A hexagonal mobile base needs a skin round its front. A second wall closes the rear. Heights are from the lower edge; angles are about the base's axis, with the front at 270°.

- Runs from the middle of the face at 150°, round the front, to the middle of the face at 30°, and there continues flush into the rear wall.
- Encloses a deck 708 mm across flats with R5 corners, whose top is flush with the wall's at 341 mm.
- Corner plates that carry the frame's posts join it inside, 21 to 25 mm up.
- A cover of 306 by 230 mm sits on the front face, centred 195 mm up. It has M5 rivet nuts (7.1 mm holes) 136 mm either side of centre, and needs at least 7 mm of land for foam inside the nuts' 10 mm heads.
- A technician reaches in through the opening behind it: at least 200 by 170 mm.
- Carries up to 800 N from the deck and from two ribs under it, which end on the wall's inside at y = ±119.
- 50 a year, painted.

Four corners at 60 degrees each and a flat opening suit sheet steel, laser cut and folded. DC01 folds cleanly, and 1.5 mm can be butt welded and ground flush without burning through.

The folds have an inside radius of 5 mm to match the deck's corners. The outer two are made first, while the blank is still flat enough to handle in the brake. Because the ends lie in the middle of a face, both seams are straight welds on flat sheet, toward the rear, and the three front faces stay free of seams.

The opening is 246 by 196 mm. It leaves 17 mm of land above and below under the cover, and 30 mm at its sides, of which 8 mm lie inside the nuts' heads. Above it, 48 mm of wall remains to carry the deck's edge. Its corners have a 35 mm radius, which spreads the stress where load passes round the opening.

The part in FreeCAD (millimetres):

```python
"""Front wall."""

import math

import FreeCAD as App
import Part
from FreeCAD import Vector

BASE_AF = 711
APOTHEM = BASE_AF / 2
SKIRT_Z, DECK_Z = 119, 460
WALL_H = DECK_Z - SKIRT_Z
WALL_T = 1.5
WALL_R = 5
INNER = APOTHEM - WALL_T
REAR = 90
SEAMS = (30, 150)  # butt welds in the middle of two rear faces
HATCH_Z = 314
HATCH_SCREW_X = 136
HATCH_OPENING, HATCH_CORNER_R = (246, 196), 35  # wide corners spread the wall's stress
RIVET_NUT_HOLE = 7.1


def around(angle, radius):
    """A place at an angle about the base's axis."""
    a = math.radians(angle)
    return Vector(radius * math.cos(a), radius * math.sin(a), 0)


def prism(points):
    return Part.Face(Part.makePolygon(points + points[:1])).extrude(Vector(0, 0, WALL_H))


def hexagon(apothem, corner_r):
    radius = apothem / math.cos(math.radians(30))
    solid = prism([around(a, radius) for a in range(0, 360, 60)])
    corners = [e for e in solid.Edges if e.BoundBox.ZLength > WALL_H / 2]
    return solid.makeFillet(corner_r, corners)


wall = hexagon(APOTHEM, WALL_R + WALL_T).cut(hexagon(INNER, WALL_R))
wall = wall.cut(prism([Vector(0, 0, 0)] + [around(a, BASE_AF) for a in (SEAMS[0], REAR, SEAMS[1])]))

width, height = HATCH_OPENING
hatch_y = -APOTHEM - WALL_T
hatch_z = HATCH_Z - SKIRT_Z
depth = 3 * WALL_T
opening = Part.makeBox(width, depth, height, Vector(-width / 2, hatch_y, hatch_z - height / 2))
opening = opening.makeFillet(HATCH_CORNER_R, [e for e in opening.Edges if e.BoundBox.YLength > depth / 2])
holes = [
    Part.makeCylinder(RIVET_NUT_HOLE / 2, depth, Vector(x, hatch_y, hatch_z), Vector(0, 1, 0))
    for x in (-HATCH_SCREW_X, HATCH_SCREW_X)
]
for tool in [opening] + holes:
    wall = wall.cut(tool)

result = wall.removeSplitter()
Part.show(result)
```
